- Houses a motor's supply connections. Datum: centre of its underside; x along the shaft, z up.
- Seat: a flat from x = -88 to 78, carried on flush by the next housing, and 168 mm across, with M6 threads at (±52, ±58) in pads 12 mm across and 2 mm high, on which the box stands. A foam sheet round the pads seals the underside, and closes round the leads and the earth boss. Height limit 100 mm, lid included.
- Leads come up within x = 15 to 55, y = ±48. An earth boss 16 mm across rises at (-60, 25).
- Inside: a terminal board 30 x 138 mm and 18 high, centred at (-28, -1), with M3 screws 61 mm either side of its centre in y; its studs reach 38 mm above the floor. A small terminal block at (66, 0), one M3 screw.
- Cables enter from the +y side through an M32 x 1.5 gland, 36 mm across flats, and an M16 x 1.5 gland, 19 mm.
- A flat lid with a foam seal closes the top. IP55, coolant splash.
- 1,000 a year.

An open-topped box at 1,000 a year suits gravity die casting: the die costs less than a pressure die, and A356 casts soundly and takes threads. All walls have 2 degrees of draft.

- At 164 mm square the box nearly fills the seat's width and takes the 138 mm board. Its 54 mm height clears the studs and the larger gland.
- Plain walls are 4 mm; those across y are 8 mm. After spot facing, the M32 gland has 6.8 mm of thread, over four turns. A 4 mm wall would leave fewer than two.
- Spot faces of 43 and 24 mm give the glands square seats on the sloping wall.
- Corner posts carry M5 lid threads 14 mm deep, at (±75, ±75).
- The 5 mm floor has a 40 x 96 mm window for the leads. An 18 mm hole lets the earth boss through with 1 mm all round.

The model, in CadQuery:

```python
"""Terminal box."""

import math
import cadquery as cq

COARSE = {3: 0.5, 4: 0.7, 5: 0.8, 6: 1, 8: 1.25, 10: 1.5, 12: 1.75, 16: 2}
CLEAR = {3: 3.4, 4: 4.5, 5: 5.5, 6: 6.6, 8: 9, 10: 11, 12: 13.5, 16: 17}


def four(x, y):
    return [(x, y), (-x, y), (-x, -y), (x, -y)]


def oblong(width, height, radius, x=0, y=0):
    return [(x + u, y + v, radius) for u, v in four(width / 2, height / 2)]


def both_sides(half):
    return half + [(x, -y, *r) for x, y, *r in reversed(half)]


def all_round(quarter):
    """The outline whose first quarter is given, symmetric about both axes."""
    return both_sides(quarter + [(-x, y, *r) for x, y, *r in reversed(quarter)])


DRAFT = 2
BOX = (164, 164)
BOX_HEIGHT = 54
BOX_RADIUS = 7
BOX_SCREWS = four(75, 75)
BOX_FLOOR, BOX_WALLS, BOX_POST = 5, (4, 8), 16  # walls: along y, and those that carry glands
BOX_FEET, BOX_WINDOW = four(52, 58), oblong(40, 96, 8, x=35)
BOX_GLANDS = [(32, -25, 30, 43), (16, 30, 20, 24)]  # thread, x, z, spot face
BOX_STRIP_AT = (66, 0)
EARTH_AT = (-60, 25)
EARTH_HOLE = 18
BOARD_AT = (-28, -1)
BOARD_FEET = [(0, 61), (0, -61)]
SPOT = 2
BOX_TAP = 14


def corner_arc(before, corner, after):
    """Start, middle and end of the rounding of a right-angled corner."""
    here, radius = cq.Vector(*corner[:2]), corner[2]
    back = (cq.Vector(*before[:2]) - here).normalized() * radius
    on = (cq.Vector(*after[:2]) - here).normalized() * radius
    return here + back, here + (back + on) * (1 - math.sqrt(0.5)), here + on


def outline(corners, z=0):
    arcs = [corner_arc(*three) for three in zip(corners[-1:] + corners, corners, corners[1:] + corners[:1])]
    edge = level(z).moveTo(arcs[0][0].x, arcs[0][0].y)
    for i, (start, middle, end) in enumerate(arcs):
        if i:
            edge = edge.lineTo(start.x, start.y)
        edge = edge.threePointArc((middle.x, middle.y), (end.x, end.y))
    return edge.close()


def level(z):
    return cq.Workplane("XY", origin=(0, 0, z))


def tap_drill(thread):
    return round(thread - COARSE[thread], 1)


def box_opening(size, walls, post):
    """The rim's inner edge, stepping round the four screw posts."""
    x, y = size[0] / 2, size[1] / 2
    return all_round([(x - walls[0], y - post, 1.5), (x - post, y - post, 4), (x - post, y - walls[1], 1.5)])


def tapered(profile, depth, angle=DRAFT):
    """A body that narrows from its profile along z, or widens if the angle is negative."""
    wire = profile.val()
    end = wire.offset2D(-abs(depth) * math.tan(math.radians(angle)), "intersection")[0]
    end = end.moved(cq.Location(cq.Vector(0, 0, depth)))
    return cq.Workplane(obj=cq.Solid.makeLoft([wire, end]))


BOARD_SCREWS = [(BOARD_AT[0] + x, BOARD_AT[1] + y) for x, y in BOARD_FEET]


def terminal_box_casting():
    body = tapered(outline(oblong(*BOX, BOX_RADIUS), BOX_HEIGHT), -BOX_HEIGHT)
    opening = tapered(outline(box_opening(BOX, BOX_WALLS, BOX_POST), BOX_HEIGHT), BOX_FLOOR - BOX_HEIGHT)
    earth = cq.Solid.makeCone(
        EARTH_HOLE / 2,
        EARTH_HOLE / 2 + BOX_FLOOR * math.tan(math.radians(DRAFT)),
        BOX_FLOOR,
        pnt=cq.Vector(*EARTH_AT, 0),
    )
    window = tapered(outline(BOX_WINDOW), BOX_FLOOR, -DRAFT)
    return body.cut(opening).cut(cq.Workplane(obj=earth)).cut(window)


box = terminal_box_casting()

# Blind tapped holes, drilled three pitches deeper
box = (
    box.copyWorkplane(level(BOX_HEIGHT))
    .pushPoints(BOX_SCREWS)
    .cboreHole(tap_drill(5), 5, BOX_TAP, BOX_TAP + 3 * COARSE[5])
)

box = (
    box.copyWorkplane(level(BOX_FLOOR))
    .pushPoints(BOX_FEET)
    .hole(CLEAR[6], BOX_FLOOR)
    .pushPoints(BOARD_SCREWS + [BOX_STRIP_AT])
    .hole(3, BOX_FLOOR)
)

for thread, x, z, spot in BOX_GLANDS:
    box = (
        box.copyWorkplane(cq.Workplane("ZX", origin=(x, BOX[1] / 2 + 1, z)))
        .pushPoints([(0, 0)])
        .cboreHole(thread, spot, SPOT + 1, SPOT + 1 + 10)
    )

result = box
```
